- Carries a robot's wrist ahead of its elbow and houses a turning drive tube, 57 across, on its axis.
- Datum: the elbow's flat face, 258 across, with a locating bore of 170, 8 deep. Distances run forward from it. The face has twelve M12 holes on a 220 circle, every 30° from the left side upward, but with two at 112° and 158° in place of 120° and 150°, to clear a pinion in the elbow.
- Drive tube: bearings 80 × 16 at 13–29 and 681–697; shaft seals 70 × 8 at 30–38 and 671.5–679.5. The tube grows less with heat than a light-alloy housing would.
- Wrist reducer: seats on a face at 761, with a barrel of 178 reaching 22 back and twelve M8 screws on a 197 circle. Behind the barrel its gears reach 34 back from the face, 160 across in all. It runs in grease.
- Two cable clips, 86 above the axis at 198 and 448, each with two M6 screws 50 apart.
- Load: 210 kg at 1,283 and about 65 kg at 1,048; up to 3,000 N m of twist.
- Every kilogram here loads the shoulder. 1,500 a year.

Weight far from the shoulder is costly, so this is a hollow aluminium sand casting, moulded lying down round one core. Both ends are then turned.

The middle is a tube 152 mm outside and 124 mm inside. Where it starts, the load bends it with about 3,000 N m, and a section modulus of 192,000 mm³ keeps the stress at 16 MPa. It widens at both ends to meet the elbow and the reducer.

A web at each end holds a bearing and its seal. The front bearing has a sliding seat with 0.5 mm of end play, because the aluminium grows more than the steel tube.

The rear flange is 250 mm across and 22 mm thick, with a 6 mm spigot and twelve M12 screws on a 220 mm circle. Two cast pads carry the clips, and two ports at the front serve the reducer's grease.

The model, in build123d:

```python
"""Forearm, with x forward along its axis and z up. The elbow's face, the datum, lies at x = 232. J4 is the joint that turns the wrist, and RV4 its reducer."""

from functools import cache
from math import cos, radians, sin, tan
from typing import NamedTuple
from build123d import *

STOCK = 3  # on machined faces of castings
PLAY = 0.06  # comes off the spigot
SNUG = 0.01  # comes off the pressed bearing's seat, and goes on the sliding one's
DOWEL_SLOT = 2  # a dowel's slot is so much longer than wide
END_PLAY = 0.5  # between a floating bearing and its shoulder
LEAD, LEAD_ANGLE = 1.5, 30  # lead-in of a seat
PITCH = {3: 0.5, 4: 0.7, 5: 0.8, 6: 1, 8: 1.25, 10: 1.5, 12: 1.75, 16: 2, 20: 2.5}
TAP_DRILL = {3: 2.5, 4: 3.3, 5: 4.2, 6: 5, 8: 6.8, 10: 8.5, 12: 10.2, 16: 14, 20: 17.5}
CLEAR = {3: 3.4, 4: 4.5, 5: 5.5, 6: 6.6, 8: 9, 10: 11, 12: 13.5, 16: 17.5, 20: 22}
HEAD = {3: (5.5, 2.5), 4: (7, 3), 5: (8.5, 4), 6: (10, 5), 8: (13, 6), 10: (16, 8), 12: (18, 10), 16: (24, 14), 20: (30, 17)}  # ISO 4762: across, key


def polar(r, angle, centre=(0, 0)):
    return centre[0] + r * cos(radians(angle)), centre[1] + r * sin(radians(angle))


def ring(d, count, first=0, centre=(0, 0)):
    return [polar(d / 2, first + 360 * k / count, centre) for k in range(count)]


def corners(w, h, centre=(0, 0)):
    return [(centre[0] + u * w / 2, centre[1] + v * h / 2) for u, v in ((1, 1), (-1, 1), (-1, -1), (1, -1))]


class Reducer(NamedTuple):
    """A two-stage cycloidal reducer along z: the case's flange sits on z = 0, the output face lies at length."""
    flange: float
    thick: float
    barrel: float
    pilot: float
    length: float
    carrier: float
    bore: float
    case_circle: float
    case_screw: int
    case_count: int
    out_circle: float
    out_screw: int
    out_count: int  # in each of three groups
    out_step: float
    crank_r: float
    gear_w: float
    sun_teeth: int
    crank_teeth: int
    pins: int

    @property
    def ratio(self):
        return 1 + self.pins * self.crank_teeth // self.sun_teeth

    @property
    def gear_d(self):
        return 2 * self.crank_r * self.crank_teeth / (self.sun_teeth + self.crank_teeth)

    @property
    def case_points(self):
        return ring(self.case_circle, self.case_count, 180 / self.case_count)

    @property
    def out_points(self):
        return [polar(self.out_circle / 2, group + self.out_step * (k - (self.out_count - 1) / 2)) for group in (60, 180, 300) for k in range(self.out_count)]

    @property
    def gear_back(self):
        return -self.pilot - 2 - self.gear_w

    def level(self, share):
        return round(share * (self.length + self.pilot)) - self.pilot


RV4 = Reducer(215, 40, 178, 22, 47, 162, 44, 197, 8, 12, 140, 8, 7, 12.5, 56, 10, 40, 30, 72)
CLIP_SPAN = 50
CASE_FRONT = 232
TUBE_D, TUBE_BORE, FOREARM_END, FOREARM_CIRCLE, FOREARM_PILOT, FOREARM_FLANGE = 152, 124, 993, 220, 170, 22
FOREARM_BEARINGS = (245, 913)
FOREARM_SEAL = (56, 70, 8)
FOREARM_SEALS = (270, 903.5)  # their floors
FOREARM_PADS, PAD_TOP = (430, 680), 86
X, Y, Z = Vector(1, 0, 0), Vector(0, 1, 0), Vector(0, 0, 1)


def face(origin, normal, across=None):
    """A face that looks along normal."""
    normal = Vector(normal).normalized()
    across = Vector(across) if across else Y if abs(normal.X) > 0.8 else X
    return Plane(origin, across - normal * across.dot(normal), normal)


class Flat(NamedTuple):
    """A milled face, w by h about the plane's origin."""
    name: str
    plane: Plane
    w: float
    h: float


class Seat(NamedTuple):
    """A round seat or face: its floor lies on the plane, and inside inner the casting is hollow, or a spigot stands. mouth: the height of the edge that has a lead-in."""
    name: str
    plane: Plane
    d: float
    height: float = STOCK
    inner: float = 0
    spigot: bool = False
    mouth: float = 0


class Holes(NamedTuple):
    """Holes down from a plane. thread: (size, depth); sunk: (across, depth) of a counterbore;
    slotted: the second of two dowel holes is a slot that points at the first, and leaves their distance free."""
    name: str
    plane: Plane
    points: list
    d: float
    depth: float
    thread: tuple = None
    sunk: tuple = None
    reamed: bool = False
    slotted: bool = False

    @property
    def slot(self):
        """The slot's mouth, with x along it."""
        first, second = map(self.plane.from_local_coords, self.points)
        return Plane(second, second - first, self.plane.z_dir)

    def heads(self, above=0):
        """Where the screws' heads bear."""
        return [self.plane.location * Pos(*p, above - (self.sunk[1] if self.sunk else 0)) for p in self.points]


def tapped(name, plane, points, size, depth, drilled=None):
    return Holes(name, plane, points, TAP_DRILL[size], drilled or depth + 3 * PITCH[size], (size, depth))


def clear(name, plane, points, size, depth, sunk=0):
    return Holes(name, plane, points, CLEAR[size], depth + 1, sunk=(round(HEAD[size][0] + (1 if size < 12 else 2)), sunk) if sunk else None)


def named(*features):
    return {f.name: f for f in features}


CLIP_HOLES = [(CLIP_SPAN / 2, 0), (-CLIP_SPAN / 2, 0)]
FOREARM_SCREWS = [polar(FOREARM_CIRCLE / 2, {120: 112, 150: 158}.get(a, a)) for a in range(0, 360, 30)]  # two stand aside for the pinion in the elbow
FOREARM_CUTS = named(
    Seat("flange", face((CASE_FRONT, 0, 0), -X), 254, 9, FOREARM_PILOT - PLAY, spigot=True),
    Seat("spigot", face((CASE_FRONT - 6, 0, 0), -X), FOREARM_PILOT + 8, inner=138),
    Seat("rear bearing seat", face((FOREARM_BEARINGS[0] + 16, 0, 0), -X), 80 - SNUG, 22, 62, mouth=21),
    Seat("front face", face((FOREARM_END, 0, 0), X), RV4.flange + 4, inner=RV4.barrel - 8),
    Seat("J4 case seat", face((FOREARM_END - RV4.pilot - 1, 0, 0), X), RV4.barrel, RV4.pilot + 2, 162, mouth=RV4.pilot + 1),
    Seat("front bearing seat", face((FOREARM_BEARINGS[1] - END_PLAY, 0, 0), X), 80 + SNUG, 17, 62, mouth=16 + END_PLAY),  # this bearing floats: the forearm grows more than the shaft
    *[Seat(f"{which} seal seat", face((x, 0, 0), out), FOREARM_SEAL[1], 10, FOREARM_SEAL[1] - 2 * STOCK, mouth=9) for which, x, out in zip(("rear", "front"), FOREARM_SEALS, (-X, X))],
    Seat("screw ring", face((CASE_FRONT + FOREARM_FLANGE, 0, 0), X), 254, 4.5, 194),
    clear("screws", face((CASE_FRONT + FOREARM_FLANGE, 0, 0), X), FOREARM_SCREWS, 12, FOREARM_FLANGE + STOCK),
    tapped("J4 case screws", face((FOREARM_END, 0, 0), X), RV4.case_points, 8, 21),
    *[tapped(f"grease {k + 1}", face((928, s * 95, 0), Y * s), [(0, 0)], 10, 11, 16) for k, s in enumerate((1, -1))],
    *[tapped(f"clip {k + 1} screws", face((x, 0, PAD_TOP), Z, Y), CLIP_HOLES, 6, 13) for k, x in enumerate(FOREARM_PADS)],
)


def outline(points, plane=Plane.XY):
    """A sketch through points (u, v), or (u, v, radius) at a rounded corner."""
    with BuildSketch(plane) as sketch:
        Polygon(*[p[:2] for p in points], align=None)
        for u, v, radius in (p for p in points if len(p) == 3):
            fillet(sketch.vertices().sort_by_distance((u, v, 0))[0], radius)
    return sketch.sketch


def spin(profile, plane=Plane.XY, mode=Mode.ADD):
    """Revolves (r, z) about the plane's normal."""
    revolve(outline(profile, Plane(plane.origin, plane.x_dir, -plane.y_dir)), Axis(plane.origin, plane.z_dir), mode=mode)


def drum(d, start, end, plane=Plane.XY, bore=0, mode=Mode.ADD):
    spin([(bore / 2, start), (d / 2, start), (d / 2, end), (bore / 2, end)], plane, mode)


def rounded(w, h, radius, centre=(0, 0)):
    return [(*p, radius) for p in corners(w, h, centre)]


def pad(plane, w, h, depth, radius=8):
    """A boss whose top is the plane."""
    extrude(outline(rounded(w, h, radius), -plane), depth, taper=-1.5)


def machine(features):
    drills = []
    for f in features.values():
        if isinstance(f, Flat):
            extrude(outline(corners(f.w, f.h), f.plane), STOCK + 0.5, dir=f.plane.z_dir, mode=Mode.SUBTRACT)
        elif isinstance(f, Seat):
            drum(f.d, 0, f.height, f.plane, f.inner if f.d - f.inner > 2 * STOCK + 4 else 0, Mode.SUBTRACT)
            if f.mouth:
                low, high = ((f.d / 2 + rise * tan(radians(LEAD_ANGLE)), f.mouth - LEAD + rise) for rise in (-1, LEAD + 0.3))
                spin([low, high, (low[0], high[1])], f.plane, Mode.SUBTRACT)
        else:
            wide, deep = f.thread or f.sunk or (f.d, 0)
            point = 0 if f.d > 25 else f.d / 2 / tan(radians(70))
            mouth = [(f.d / 2, -deep), (wide / 2, -deep)] if deep else []
            with BuildPart() as drill:
                spin([(0, 0), (0, -f.depth - point), (f.d / 2, -f.depth), *mouth, (wide / 2, 0)])
            drills += [f.plane.location * Pos(*p) * drill.part for p in (f.points[:1] if f.slotted else f.points)]
            if f.slotted:
                with BuildSketch(f.slot) as slot:
                    SlotCenterToCenter(DOWEL_SLOT, f.d)
                extrude(slot.sketch, -f.depth, mode=Mode.SUBTRACT)
    if drills:
        add(drills, mode=Mode.SUBTRACT)


@cache
def forearm_casting():
    r, back, flange, end = TUBE_D / 2, CASE_FRONT - STOCK, CASE_FRONT + FOREARM_FLANGE, FOREARM_END + STOCK
    with BuildPart() as forearm:
        spin([(0, back - 6), (88, back - 6), (88, back), (125, back), (125, flange + 2, 4), (96, flange + 2, 3), (r, 375, 150), (r, 790, 120), (90, 860, 150), (94, 935, 30),
              (RV4.flange / 2, 962, 12), (RV4.flange / 2, end), (0, end)], Plane.YZ)
        with BuildPart():  # draft on the flange's forward side, from the parting through the axis
            drum(250, back, flange + 5, Plane.YZ)
            extrude(outline(corners(60, 300, (flange - 26, 0))), 130, both=True, taper=1, mode=Mode.INTERSECT)
        for x in FOREARM_PADS:
            pad(face((x, 0, PAD_TOP), Z), 26, 76, 28, 10)
        spin([(0, end), (86, end), (86, 973), (83, 973), (82, 920, 8), (50, 918, 3), (49, 929), (37, 929), (37, 916), (32, 916), (32, 898), (48, 898, 2), (50, 906, 3), (79, 906, 10), (78, 860, 100), (TUBE_BORE / 2, 790, 100),
              (TUBE_BORE / 2, 372, 100), (82, 256, 8), (50, 254, 3), (49, 275, 2), (32, 275), (32, 258), (37, 258), (37, 240), (70, 239), (70, back - 6), (0, back - 6)],
             Plane.YZ, Mode.SUBTRACT)  # a web for a bearing and its seal at each end
    return forearm.part


casting = forearm_casting()
features = FOREARM_CUTS

with BuildPart() as piece:
    add(casting)
    machine(features)

result = piece.part
```
